This still cover keeps oil in at the rear of a rotary cylinder and holds a bearing's outer ring. Taking its rear face as z = 0, it passes through a 91 mm ring and a 91.4 mm lip, and is clamped between the lip at z = 14 mm and a sleeve at z = 18 mm, inside a 114 mm bore. Four M5 screws on 105 mm, at 0, 90, 180 and 270°, and a 4 mm pin on the same circle at 70° go through it; seen from the sleeve, angles run anticlockwise and 270° is straight down. The bearing ring, 95 mm outside, stands flush at z = 18. Inside turn a retainer of 85 mm with oil-throwing grooves at z = 5 and 8 mm, and a flinger of 89 mm from z = 16 to 17.2 mm, both at 7,000 rpm. Caught oil must leave downward into two notches in the sleeve, 13 mm to each side of centre. Yearly need: 3,000.

Nothing may rub at 7,000 rpm, so the cover seals by a narrow gap and by draining what it catches. Its 85.6 mm bore leaves 0.3 mm round the retainer.

A groove of 88.4 mm diameter, 5 mm wide, faces the throwing grooves, and a 3 mm drain at the bottom leads forward from it. The flinger turns in a 91 mm pocket, 2.5 mm deep. Two slots, 16 mm wide, open that pocket to the sleeve's notches. Except at the slots, the pocket's edge, broken by 0.3 mm, leaves 1.7 mm of face to hold the 95 mm bearing ring, less the ring's own rounded corner.

Under the groove the wall is only 1.3 mm thick, so the cover is C45 steel, turned from tube, drilled, slotted and blackened. The flange is 4 mm thick and fills the space between lip and sleeve.

The part in CadQuery (millimetres):

```python
"""Sleeve cover."""

import math
import cadquery as cq

RUN = 0.05  # play of a sliding or piloting fit
BREAK, CHAMFER = 0.3, 0.5
RING_BORE = 91
RING_T = 10
RING_SCREW_CIRCLE = 105
RING_SCREW_HOLE = 5.5
LIP_T = 4
DOWEL_HOLE = 4.3
SLEEVE_DOWEL_ANGLE = 70
SLEEVE_D = 114
SLEEVE_PLAY = 0.15
COVER_BORE = 85.6
COVER_FLANGE, COVER_POCKET_D, COVER_POCKET = 4, 91, 2.5
COVER_CATCH_D, COVER_CATCH_Z, COVER_CATCH_W = 88.4, 6.5, 5  # collecting groove
COVER_DRAIN_D, COVER_SLOT_W, COVER_SLOT_OFFSET, COVER_SLOT = 3, 16, 13, 2.5
HOUSING_AT = RING_T
SLEEVE_AT = HOUSING_AT + LIP_T + COVER_FLANGE


def on_circle(diameter, angles):
    return [(diameter / 2 * math.cos(math.radians(a)), diameter / 2 * math.sin(math.radians(a))) for a in angles]


RING_SCREWS = on_circle(RING_SCREW_CIRCLE, range(0, 360, 90))
SLEEVE_DOWEL = on_circle(RING_SCREW_CIRCLE, [SLEEVE_DOWEL_ANGLE])

COVER_L = SLEEVE_AT
COVER_DRAIN = (0, (COVER_DRAIN_D - COVER_CATCH_D) / 2)

# Both sides of the turned piece as (radius, z) from rear to front
pilot_r = (RING_BORE - RUN) / 2
flange_r = (SLEEVE_D - SLEEVE_PLAY) / 2
bore_r = COVER_BORE / 2
pocket_r = COVER_POCKET_D / 2
catch_r = COVER_CATCH_D / 2
flange_z = COVER_L - COVER_FLANGE
pocket_z = COVER_L - COVER_POCKET

COVER_OUTSIDE = [
    (pilot_r - BREAK, 0),
    (pilot_r, BREAK),
    (pilot_r, flange_z),
    (flange_r - CHAMFER, flange_z),
    (flange_r, flange_z + CHAMFER),
    (flange_r, COVER_L - BREAK),
    (flange_r - BREAK, COVER_L),
]
COVER_INSIDE = [
    (bore_r + 0.2, 0),
    (bore_r, 0.2),
    (bore_r, COVER_CATCH_Z - COVER_CATCH_W / 2),
    (catch_r, COVER_CATCH_Z - COVER_CATCH_W / 2),
    (catch_r, COVER_CATCH_Z + COVER_CATCH_W / 2),
    (bore_r, COVER_CATCH_Z + COVER_CATCH_W / 2),
    (bore_r, pocket_z - BREAK),
    (bore_r + BREAK, pocket_z),
    (pocket_r, pocket_z),
    (pocket_r, COVER_L - BREAK),
    (pocket_r + BREAK, COVER_L),
]

part = (
    cq.Workplane("XZ")
    .polyline(COVER_OUTSIDE + COVER_INSIDE[::-1])
    .close()
    .revolve(360, (0, 0, 0), (0, 1, 0))
)

part = (
    part.faces(">Z")
    .workplane(origin=(0, 0, COVER_L))
    .pushPoints(RING_SCREWS)
    .hole(RING_SCREW_HOLE)
    .faces(">Z")
    .workplane(origin=(0, 0, COVER_L))
    .pushPoints(SLEEVE_DOWEL)
    .hole(DOWEL_HOLE)
)

# drains the collecting groove
part = (
    part.faces(">Z")
    .workplane(origin=(0, 0, COVER_L))
    .pushPoints([COVER_DRAIN])
    .circle(COVER_DRAIN_D / 2)
    .cutBlind(COVER_CATCH_Z + COVER_CATCH_W / 2 - CHAMFER - COVER_L)
)

# drain the flinger's pocket
part = (
    part.faces(">Z")
    .workplane(origin=(0, 0, COVER_L))
    .pushPoints([(-COVER_SLOT_OFFSET, -SLEEVE_D / 2), (COVER_SLOT_OFFSET, -SLEEVE_D / 2)])
    .rect(COVER_SLOT_W, SLEEVE_D / 2)
    .cutBlind(-COVER_SLOT)
)

result = part
```
